- Outer half of the housing on a left shoulder lock, worn outdoors among twigs.
- Datum: the lift shaft's axis, x forward, y up; heights run outboard from the seam.
- The inner half's rim is a smooth closed curve through (124,−2) (114,30) (92,49) (58,57) (16,53) (−25,40) (−62,22) (−83,−2) (−84,−28) (−66,−49) (−25,−57) (30,−57) (85,−53) (113,−35). Its lip stands 2 high, set in 1.05. Three drains, 5 wide, cut through the lip and 2.5 into the wall below.
- Inside: round the axis a spring 47 across, up to 30 high, and its hub, 22 across, up to 32; a cable near the axis and posts at (27, 5) and (48, 0), up to 36.
- A bar, 30 high and 8 thick, leaves forward, centred on seam and axis. It has an M3 thread at (112, 8).
- The inner half has a screw boss at (−68, −16), level with the seam.
- A button's neck, 37 × 16, straddles the seam at (20, 53.5), tilted 12°.
- Rain, sun. 600 a year.

Twigs slide off a smooth dome, so the cover rises from the given rim to 40 mm, with its crown at (45, 0) near the tall posts. With a 2 mm wall it clears the spring, the cable and the posts by more than 1 mm.

It is moulded in ASA, which weathers well, in a two-plate tool that parts at the seam. The walls have a draft of at least 2°, the wells and their bosses 1°. The rim's rebate and the screw holes have none, but are only about 2 mm deep and still draw. The halves of the bar and button openings lie on the rim, so the tool needs no slides.

Two screws hold it. Each sits at the bottom of a 7 mm well with a 2 mm floor: the front one stands on the bar, the rear one on the inner half's boss. Short screws then do, and their heads lie out of reach of twigs.

A rebate inside the rim takes the other half's lip with 0.15 mm of play. Along the seam, spray has to climb over this lip to get in. Round the bar a gap of 0.5 mm stays open, and so do the inner half's drains, which let water out again. A shallow step runs along the lower outer face.

CAD program (CadQuery, mm):

```python
"""Left pod cover. It is drawn with z outboard from the seam, then mirrored: in the result, outboard is -z."""

import math
import cadquery as cq

WALL = 2
DRAFT = 2
PIN_DRAFT = 1  # of wells, bosses and ribs
WELL_WALL = 2  # wall and floor of a screw well
M3_WELL = 7
M3_CLEAR = 3.4
POD_OUTLINE = [(124, -2), (114, 30), (92, 49), (58, 57), (16, 53), (-25, 40), (-62, 22), (-83, -2), (-84, -28), (-66, -49), (-25, -57), (30, -57), (85, -53), (113, -35)]
POD_CROWN, POD_HEIGHT, POD_FULLNESS = (45, 0), 40, 2.5
STEP_AT, STEP_SLOPE, STEP_FALL = (45, -35, 27), 5, 3  # foot of the step in the outer face, and how it runs
LIP, LIP_HEIGHT, LIP_PLAY = 0.9, 2, 0.15  # overlap of the two covers
NOSE_SCREW, TAIL_SCREW = (112, 8), (-68, -16)
BUTTON_AT, BUTTON_TILT = (20, 53.5), 12
BUTTON_L = 42
BUTTON_W = 21
BUTTON_LIP = 2.5
BAR_W = 30
BAR_T = 8


def tan(degrees):
    return math.tan(math.radians(degrees))


def cone(x, y, z0, z1, d, draft=PIN_DRAFT):
    """A drafted pin of diameter d at z0 that widens toward z1."""
    height = z1 - z0
    return cq.Workplane(obj=cq.Solid.makeCone(d / 2, d / 2 + height * tan(draft), height, cq.Vector(x, y, z0), cq.Vector(0, 0, 1)))


def rod(x, y, z0, z1, d):
    return cq.Workplane("XY", origin=(x, y, z0)).circle(d / 2).extrude(z1 - z0)


def notch(x0, x1, y0, y1, z0, z1):
    """A drafted block, of these sizes at z1, that widens toward the parting at z0."""
    spread = 2 * (z1 - z0) * tan(DRAFT)
    return (
        cq.Workplane("XY", origin=((x0 + x1) / 2, (y0 + y1) / 2, z0))
        .rect(x1 - x0 + spread, y1 - y0 + spread)
        .extrude(z1 - z0, taper=DRAFT)
    )


def pod_section(z, inset=0, shrink=1):
    """The pod's outline at height z, set in by inset and drawn together toward the crown by shrink."""
    guide = cq.Edge.makeSpline([cq.Vector(x, y, 0) for x, y in POD_OUTLINE], periodic=True)
    crown, count = cq.Vector(*POD_CROWN, 0), 28
    points = []
    for k in range(count):
        tangent = guide.tangentAt(k / count)
        p = guide.positionAt(k / count) + cq.Vector(-tangent.y, tangent.x, 0) * inset
        points.append(crown + (p - crown) * shrink + cq.Vector(0, 0, z))
    outline = cq.Edge.makeSpline(points, periodic=True, parameters=[float(k) for k in range(count + 1)])
    return cq.Wire.assembleEdges([outline])


def pod_dome(wall):
    """The outer cover's skin or room, with the step along its lower face."""
    sections = []
    for angle in range(0, 85, 7):
        x, y = math.cos(math.radians(angle)), math.sin(math.radians(angle))
        size = (x**POD_FULLNESS + y**POD_FULLNESS) ** (1 / POD_FULLNESS)
        x, y = x / size, y / size
        sections.append(pod_section(y * (POD_HEIGHT - wall), wall, x * (1 - tan(DRAFT) * y)))
    # offset in and out again to round the foot of the step
    step = (
        cq.Workplane("YZ", origin=(-150, 0, 0))
        .polyline([(0, 0), (8, 20), (-30, 20), (-30, -19)])
        .close()
        .offset2D(-2)
        .offset2D(2 + wall)
        .extrude(300)
        .rotate((0, 0, 0), (0, 0, 1), STEP_SLOPE)
        .rotate((0, 0, 0), (0, 1, 0), -STEP_FALL)
        .translate(STEP_AT)
    )
    return cq.Workplane(obj=cq.Solid.makeLoft(sections)).cut(step)


def button_opening():
    return (
        cq.Workplane("XZ")
        .slot2D(BUTTON_L - 2 * BUTTON_LIP, BUTTON_W - 2 * BUTTON_LIP)
        .extrude(7, both=True)
        .rotate((0, 0, 0), (0, 0, 1), BUTTON_TILT)
        .translate((*BUTTON_AT, 0))
    )


def bar_notch(z0, z1):
    return notch(POD_OUTLINE[0][0] - 5.5, POD_OUTLINE[0][0] + 5, -BAR_W / 2 - 0.5, BAR_W / 2 + 0.5, z0, z1)


def make_right_pod_cover():
    """The skin, less what the core forms from inside and what the cavity forms from outside."""
    wells = [(*NOSE_SCREW, BAR_T / 2), (*TAIL_SCREW, 0)]
    # rebate for the inner cover's lip
    rebate = cq.Solid.extrudeLinear(pod_section(-1, LIP), [], cq.Vector(0, 0, 1 + LIP_HEIGHT + LIP_PLAY))
    inside = (
        pod_dome(WALL)
        .union(cq.Workplane(obj=rebate))
        .union(button_opening())
        .union(bar_notch(-1, BAR_T / 2 + 0.5))
    )
    for x, y, z in wells:
        inside = inside.cut(cone(x, y, z, POD_HEIGHT, M3_WELL + 2 * WELL_WALL))

    cover = pod_dome(0).cut(inside)
    for x, y, z in wells:
        well = cone(x, y, z + WELL_WALL, POD_HEIGHT + 2, M3_WELL)
        cover = cover.cut(well.union(rod(x, y, z, z + WELL_WALL, M3_CLEAR)))
    return cover


result = make_right_pod_cover().mirror("XY")
```
